- Drives a toothed belt on the side of an underwater cleaning robot; 40,000 a year.
- Datum: shaft axis, z outward from the robot's middle plane.
- Belt: XL, 5.08 mm pitch, 9.5 wide, running at z 168.9 to 178.4. The driven pulley has 36 teeth and must turn 2.25 times slower. A shoulder on that pulley keeps the belt from moving inward; nothing yet stops it moving outward.
- Shaft: a 6 mm square with its corners rounded to 8 mm, from z = 165.5 to 176, and an M4 thread in its end. A 9 mm washer goes under the screw.
- A second belt passes close by, from z = 180.5 outward.
- Torque 1.2 N·m, 3 N·m at a stall, both ways, at 110 rpm.
- Runs wet in chlorinated water without grease.

A ratio of 2.25 to a 36-tooth pulley gives 16 teeth, on a pitch radius of 12.9 mm. At a stall the belt pulls 3 / 0.0129 = 232 N. Acetal carries that, runs wet without grease and moulds accurate teeth.

There is one flange, 30 mm across, on the outer side, where the belt has no other guide. It is 1.3 mm thick and ends 0.6 mm short of the second belt. With the inner end left open, the teeth and the bore draw straight out of the mould.

The square bore turns the pinion without a key. At 3 N·m its faces see about 30 MPa near the corners, which acetal stands for short stalls. The screw's washer sits in a recess whose floor is level with the shaft's end. A ring-shaped groove from the inner end thins the body between hub and teeth, so that it shrinks evenly and the teeth stay round.

CAD program (CadQuery, mm):

```python
"""Pinion."""

import math
import cadquery as cq

TAKE_UP = 0.25  # a little more than the play in the driven pulley's bearing, so that both belts run taut
AXLE_X, BRUSH_R = 150 + TAKE_UP, 45
AXLE_H = BRUSH_R
PINION_AT = (-12.6, 64.5)
XL_PITCH = 5.08
XL_CORD = 0.25
XL_TOOTH = 1.3
PINION_TEETH = 16
PULLEY_TEETH = 36
PINION_R, PULLEY_R = (n * XL_PITCH / math.tau for n in (PINION_TEETH, PULLEY_TEETH))
BELT_LANE, TRACK_LANE = (168.9, 178.4), (180.5, 195.5)
SHAFT_D = 8
SHAFT_SPAN = (126.6, 176)


def turned(profile):
    """Revolves a profile of corners (radius, z) about z."""
    return cq.Workplane("XZ").polyline(profile).close().revolve(360, (0, 0, 0), (0, 1, 0))


AXLES = [(-AXLE_X, AXLE_H), (AXLE_X, AXLE_H)]
BELT_SPAN = math.dist(AXLES[0], PINION_AT)
BELT_ON = math.degrees(math.atan2(PINION_AT[1] - AXLE_H, PINION_AT[0] + AXLE_X) + math.acos((PULLEY_R - PINION_R) / BELT_SPAN))
PINION_PHASE = BELT_ON + math.degrees(math.sqrt(BELT_SPAN**2 - (PULLEY_R - PINION_R) ** 2) / PINION_R)


def tooth_gaps(body, radius, count, phase, deep, mouth, floor, z0, z1):
    """Cuts a pulley's gaps from z0, where the mould opens, to z1."""
    flare = (mouth - floor) / 2 / deep
    gap = (
        cq.Workplane("XY", origin=(0, 0, z0))
        .polyline([
            (radius - deep - 0.1, -floor / 2),
            (radius + 1, -mouth / 2 - flare),
            (radius + 1, mouth / 2 + flare),
            (radius - deep - 0.1, floor / 2),
        ])
        .close()
        .extrude(z1 - z0, taper=0.5)
    )
    for k in range(count):
        body = body.cut(gap.rotate((0, 0, 0), (0, 0, 1), phase + k * 360 / count))
    return body


def squared(play):
    """The section of the drive shaft's end."""
    return (
        cq.Sketch()
        .circle(SHAFT_D / 2 + play)
        .rect(SQUARE + 2 * play, SQUARE + 2 * play, mode="i")
    )


PINION_FOOT = 165.5
SQUARE = 6

radius, lane, top = PINION_R - XL_CORD, BELT_LANE[1] + 0.2, TRACK_LANE[0] - 0.6
pinion = turned([(0, PINION_FOOT), (radius - 0.1, PINION_FOOT), (radius, lane), (15, lane), (15, top), (0, top)])
pinion = tooth_gaps(pinion, radius, PINION_TEETH, PINION_PHASE, XL_TOOTH + 0.1, 3.1, 1.75, PINION_FOOT, lane)
pinion = pinion.cut(turned([(6.6, PINION_FOOT), (9, PINION_FOOT), (8.8, lane - 3), (6.8, lane - 3)]))

socket = (
    cq.Workplane("XY", origin=(0, 0, PINION_FOOT))
    .placeSketch(squared(0.15))
    .extrude(SHAFT_SPAN[1] - PINION_FOOT, taper=0.55)
)
pinion = pinion.cut(socket)

hole_r = 9.7 / 2
hole_tip = hole_r - (top - SHAFT_SPAN[1]) * math.tan(math.radians(1))
pinion = pinion.cut(turned([(0, SHAFT_SPAN[1]), (hole_tip, SHAFT_SPAN[1]), (hole_r, top), (0, top)]))

result = pinion
```
